This is the working surface of a robot vacuum's floor roller: it beats and sweeps dirt off hard floors and rugs into the suction mouth.

- It goes over a plain plastic tube, 20 mm outside and 160 mm long, and must turn with it at up to 0.25 N m.
- The roller's axis runs 21 mm above the floor, at 1,300 rpm, counterclockwise seen from its driven end.
- The housing's walls stand 22.7 mm from the axis.
- The guard under the roller has a slot 30 mm wide, centred below the axis. The slot's upper edges lie 15 mm lower than the axis, and so 21.2 mm from it.
- It meets grit, hair, damp floors and cleaning agents, and users rinse it under the tap.
- It must give way to cables and rug edges without tearing.
- Make 60,000 a year.

Bristles would hold hair and dry slowly, so I use soft fins. Silicone stays supple, sheds hair and doesn't mind water.

The sleeve is pressed round a mandrel with a 19.5 mm bore. On the 20 mm tube it stretches by 2.6 per cent and grips without glue. Its base is about 2 mm thick. Six fins are moulded to a radius of 20.95 mm, and the stretch carries them out by about 0.2 mm, to 21.15 mm. So they press on a hard floor by about 0.15 mm, and sink into a rug, with about 1.6 mm left to the housing's walls.

The guard's 30 mm slot is too narrow: its upper edges leave the fins less than 0.1 mm, and at speed the fins swing outward and will rub there. Shorter fins won't do: with only 0.2 mm of room at the edges they would already lose their press on a hard floor. So I keep the fins' length and have asked the guard's designer to widen the slot from 30 to 34 mm; the roller mustn't run in the narrower one. The wider slot puts the edges 22.7 mm from the axis and leaves about 1.5 mm.

Each fin tapers from about 2.5 mm at its root to 1.3 mm at its tip, so it bends most about halfway out and the root is spared. The tip trails the root, so the fin folds back over a cable and doesn't dig in.

The fins run straight, which lets the sleeve be stripped along its length. The price is noise: each fin strikes over its whole width at once, 130 times a second.

CAD program (CadQuery, mm):

```python
"""Roller sleeve. z runs along the roller's axis toward its driven end, from the middle of the sleeve."""

from math import cos, radians, sin
import cadquery as cq

ROLLER_D = 42
ROLLER_L = 160
CORE_D = 20
FINS = 6


def polar(r, angle):
    return r * cos(radians(angle)), r * sin(radians(angle))


r, root = ROLLER_D / 2, CORE_D / 2 + 1
base = cq.Workplane("XY", origin=(0, 0, -ROLLER_L / 2))

fin = (
    base.polyline([polar(root, 8), polar(16, -1), polar(r - 0.05, -17), polar(r - 0.3, -20.5), polar(16, -7.5), polar(root, -6)])  # the tip trails
    .close()
    .extrude(ROLLER_L)
)

sleeve = base.circle((CORE_D + 3.6) / 2).circle((CORE_D - 0.5) / 2).extrude(ROLLER_L)
for k in range(FINS):
    sleeve = sleeve.union(fin.rotate((0, 0, 0), (0, 0, 1), k * 360 / FINS))

result = sleeve
```
